- Presses one bare copper wire, up to 6 mm² (Ø2.8 solid), onto a screw terminal and keeps it from slipping out sideways.
- Terminal: top face 8 square, 3.3 above a plastic deck. M4 screw in the middle, with a Ø9 washer under its head.
- The wire lies beside the screw.
- A plastic fin runs parallel to the wire, 7.2 from the screw's axis, and rises 2.4 above the terminal. It may serve as a stop when the screw is turned.
- Along the wire, keep within 5 of the axis.
- Dry indoor air. We need 10,000 a year.

A flat washer would let the wire squeeze out from under it, so the clamp is a saddle with a leg down each side. The legs are 10.4 apart inside. Between the M4 screw and a leg that leaves 3.2 mm, enough for the 2.8 mm wire.

The legs are 2.4 deep. They hang past the terminal's edges and, even with no wire in place, stay 0.9 mm above the deck. Over its legs the clamp is 12.8 wide, 0.8 mm short of the fin; after about 11° of turning a corner meets the fin and the clamp stops.

It is 1.2 mm mild steel, 9.5 long, with a 4.3 mm hole. A progressive die pierces it, makes both bends at 0.6 mm inside radius and parts it. Zinc plating follows, since the cut edges would rust.

The part in CadQuery (millimetres):

```python
"""Wire clamp. A saddle, lying on its back, whose legs keep a bare wire on the terminal."""

import cadquery as cq

TAB_HOLE = 4.3
CLAMP_SPAN, CLAMP_L, CLAMP_T, CLAMP_LEG, CLAMP_BEND = 10.4, 9.5, 1.2, 2.4, 0.6  # for wire to 6 mm2

inside = (
    cq.Workplane("XY", origin=(0, 0, CLAMP_T))
    .box(CLAMP_L, CLAMP_SPAN, CLAMP_LEG, centered=(True, True, False))
    .edges("|X and <Z")
    .fillet(CLAMP_BEND)
)

result = (
    cq.Workplane("XY")
    .box(CLAMP_L, CLAMP_SPAN + 2 * CLAMP_T, CLAMP_T + CLAMP_LEG, centered=(True, True, False))
    .edges("|X and <Z")
    .fillet(CLAMP_BEND + CLAMP_T)
    .cut(inside)
    .faces("<Z")
    .workplane(origin=(0, 0, 0))
    .hole(TAB_HOLE)
)
```
